Design the front half of a split gear case on a paddy machine; 100 a year. Datum: split plane and lower shaft's axis.

Inside turn two gears, 147 mm apart, with tip radii of 96 mm (lower) and 57 mm (upper). Their hubs reach 20 mm from the split. The lower shaft ends here in a 6208 bearing (80 x 18), 20 to 38 mm from the split, up to 8 kN radially. The upper shaft passes through a steel flange: spigot 71.94 mm, 20 mm long, rim 110 mm, four M8 screws on a 90 mm circle at 45 degrees, its face 40 mm from the split.

The other half's joint has sixteen even steps on a belt line round R113 and R74, from the end below the lower shaft: 5 mm dowels at 0 and 8, 6.6 mm holes at the odd ones. Grease inside, mud outside.

At 100 a year this hollow shape suits a sand casting in A356, milled only at the split, the bores and the port. Walls are 5 mm with 2 degrees of draft. The room follows the gears 5 mm outside their tips, and its floor lies 28 mm from the split, clear of the hubs.

The bearing sits in an 80 mm bore inside a 98 mm boss. At 8 kN the seat carries 8,000 / (80 x 18) = 5.6 MPa. Since the shaft ends here, the boss is closed by a 6 mm end and needs no seal. A 70 mm recess behind the bearing leaves a shoulder for its outer ring.

The port boss is 110 mm wide, like the flange, and 16 mm thick, threaded right through for M8. Its 72 mm bore guides the spigot. The split flange is 10 mm thick and tapped M6; its eight screws enter from the other half.

The model, in OpenSCAD:

```openscad
// Drop cover.

$fn = 192;
eps = 0.01;

DRAFT = 2;
GEAR_HUB = 40;
REAR_MODULE = 3;
FINAL_TEETH = [18, 80];
REAR_CENTRES = REAR_MODULE * (FINAL_TEETH[0] + FINAL_TEETH[1]) / 2;
// floor and pad count from the bearing's inner face
CASE_WALL = 5;
CASE_FLANGE = 14;
CASE_FLANGE_T = 10;
CASE_FLOOR = 8;
PAD = 20;
PORT_D = 72;
PORT_FLANGE = 110;
PORT_CIRCLE = 90;

// diameter, from, to, bores (diameter, to)
WHEEL_BLIND = [98, 1, 29, [[80, 18], [70, 23]]];
PORT = [PORT_FLANGE, 4, PAD, [[PORT_D, PAD + eps]]];
PORT_SCREW = 8;
PORT_THREAD = 16;

ROOM = [[0, 0, 101], [REAR_CENTRES, 0, 62]];  // x, y, radius
SEAT = GEAR_HUB / 2;
FLOOR = SEAT + CASE_FLOOR;
FOOT_R = 2;
RIM_PLACES = 16;
RIM_SCREW = 6;
RIM_DOWEL = 5;

function polar(radius, angle) = radius * [cos(angle), sin(angle)];

// Half of the screw line round the flange: large arc, straight, small arc.
reach = CASE_WALL + CASE_FLANGE / 2;
large_r = ROOM[0][2] + reach;
small_r = ROOM[1][2] + reach;
lean = asin((large_r - small_r) / REAR_CENTRES);
large_arc = large_r * (90 + lean) * PI / 180;
straight = REAR_CENTRES * cos(lean);
small_arc = small_r * (90 - lean) * PI / 180;
half_rim = large_arc + straight + small_arc;

function along_rim(s) =
    s < large_arc ? polar(large_r, 180 - s / large_r * 180 / PI)
    : s < large_arc + straight ? polar(large_r, 90 - lean) + polar(s - large_arc, -lean)
    : [REAR_CENTRES, 0] + polar(small_r, (half_rim - s) / small_r * 180 / PI);

// Even places round the flange, from its -X end to its +X end.
function rim_point(k) = [for (v = along_rim(half_rim * k / (RIM_PLACES / 2))) round(v * 10) / 10];

// A drafted wall with a rounded top edge, as [growth, z].
function wall_profile(grow, height, radius, z0 = 0) = [
    [grow - z0 * tan(DRAFT), z0],
    for (i = [0 : 12])
        let (a = DRAFT + (90 - DRAFT) * i / 12)
        [grow - radius / cos(DRAFT) - (height - radius) * tan(DRAFT) + radius * cos(a),
         height - radius + radius * sin(a)]
];

// The belt round the room's circles, grown by a convex profile.
module belt(profile) {
    hull()
        for (c = ROOM)
            translate([c[0], c[1], 0])
                rotate_extrude()
                    polygon([
                        [0, profile[0][1]],
                        for (p = profile) [c[2] + p[0], p[1]],
                        [0, profile[len(profile) - 1][1]]
                    ]);
}

// The inner fillet where the wall stands on the flange.
module foot() {
    steps = 10;
    z = CASE_FLANGE_T + FOOT_R;
    centre = [CASE_WALL - z * tan(DRAFT) + FOOT_R / cos(DRAFT), z];
    arc = [for (i = [0 : steps]) centre + polar(FOOT_R, 270 - (90 - DRAFT) * i / steps)];
    for (i = [0 : steps - 1])
        belt([[arc[i][0], CASE_FLANGE_T / 2], arc[i], arc[i + 1]]);
}

module boss(kind) {
    low = SEAT + kind[1];
    top = SEAT + kind[2];
    rotate_extrude()
        polygon([
            [0, low],
            for (z = [low, FLOOR + 2, top]) [kind[0] / 2 - abs(z - FLOOR - 2) * tan(DRAFT), z],
            [0, top]
        ]);
}

module bores(kind) {
    for (bore = kind[3])
        translate([0, 0, SEAT])
            cylinder(d = bore[0], h = bore[1]);
}

module rim_hole(k, diameter) {
    translate([rim_point(k)[0], rim_point(k)[1], -eps])
        cylinder(d = diameter, h = CASE_FLANGE_T + 2 * eps);
}

// The case half before it is machined, with its split face on z = 0.
module casting() {
    difference() {
        union() {
            belt(wall_profile(CASE_WALL, FLOOR + CASE_WALL, 5));
            belt([
                [CASE_WALL + CASE_FLANGE, 0],
                [CASE_WALL + CASE_FLANGE - CASE_FLANGE_T * tan(DRAFT), CASE_FLANGE_T]
            ]);
            foot();
        }
        belt(wall_profile(0, FLOOR, 3, -eps));
    }
    boss(WHEEL_BLIND);
    translate([REAR_CENTRES, 0, 0]) boss(PORT);
}

difference() {
    casting();

    bores(WHEEL_BLIND);
    translate([REAR_CENTRES, 0, 0]) {
        bores(PORT);
        for (a = [45 : 90 : 315])
            rotate([0, 0, a])
                translate([PORT_CIRCLE / 2, 0, SEAT + PAD - PORT_THREAD - eps])
                    cylinder(d = PORT_SCREW, h = PORT_THREAD + 2 * eps);
    }

    // tapped holes
    for (k = [1 : 2 : RIM_PLACES / 2 - 1]) {
        rim_hole(k, RIM_SCREW);
        mirror([0, 1, 0]) rim_hole(k, RIM_SCREW);
    }

    // dowel holes
    for (k = [0, RIM_PLACES / 2])
        rim_hole(k, RIM_DOWEL);
}
```
